A 400 A, 690 V busway section squeezes five film-insulated bars between two earthed aluminium webs. This part ties the bars into one stack before the housing closes.

- The stack is 22 mm wide and 60.8 high. Its corners are rounded 0.4 on the earth side and 2.4 on the neutral side.
- Cover it from 95 to 240 mm from the housing's middle, at each end.
- Between the two parts a film trough 0.5 thick lines the stack. The webs must bear on both alike.
- Each web is pushed on with 5 kN. In a fault the bars press on it with about 14 kN per metre, over 60 mm of height.
- About 71 W per metre leaves through the two webs.
- The hall reaches 40 °C and the bars run some 20 K hotter. An earth fault briefly adds about 165 K to the earth bar.
- The covers are 64 apart, centred on the stack.
- 6,000 a year, two per section.

The bars need tying together, but whatever ties them also lies in the path of their heat. I wind polyester tape over the full 145 mm. A few narrow bands would hold the bars too, but would leave air between the stack and the web.

The wall is 0.5, the same as the trough, so the web meets one level surface. It is two layers of 0.25 tape with butted turns, since a lap would stand proud and take the clamping load first. Outside it measures 23 x 61.8, and its corners follow the stack's.

Heat is 71 W/m through two faces 0.06 m high, or about 590 W/m². Across 0.5 mm of polyester, at about 0.15 W/mK, that costs some 2 K. The fault load is 14 N/mm over 60 mm, or 0.23 MPa, which only squeezes the tape against the web.

An earth fault takes the film briefly past its 130 °C class. That is still to be tested.

The part in CadQuery (millimetres):

```python
"""Stack binding. Tape round all five poles, at its size before the webs press on it. The origin is the binding's own middle, 167.5 along the bars from the housing's middle"""

import cadquery as cq

HOUSING_L = 500
BAR_H = 60
BAR_T = 4
EARTH_T = 2
FILM = 0.4  # two full turns of 0.2 polyester, which start and end under the bar's lower edge: no lap adds to the stack's width
BINDING_T = 0.5
STACK_PITCH = BAR_T + 2 * FILM
STACK_W = 4 * STACK_PITCH + EARTH_T + 2 * FILM
STACK_H = BAR_H + 2 * FILM
LIVE = ("L1", "L2", "L3", "N")
WINDOW_L = 190
THROAT_L = 10
BINDING_L = (HOUSING_L - WINDOW_L) / 2 - THROAT_L


def edge_radius(pole, skin):
    """Live bars have full round edges; the earth bar is cut from sheet."""
    return skin + (BAR_T / 2 if pole in LIVE else 0)


def stack_outline(skin=0):
    """Drawn tight round the five wrapped bars, and grown by a skin."""
    outline = cq.Sketch().rect(STACK_W + 2 * skin, STACK_H + 2 * skin)
    for side, pole in (("<X", "PE"), (">X", "N")):
        outline = outline.vertices(side).fillet(edge_radius(pole, FILM + skin)).reset()
    return outline


end = cq.Workplane("XZ", origin=(0, BINDING_L / 2, 0))
bore = end.placeSketch(stack_outline()).extrude(BINDING_L)
binding = end.placeSketch(stack_outline(BINDING_T)).extrude(BINDING_L).cut(bore)

result = binding
```
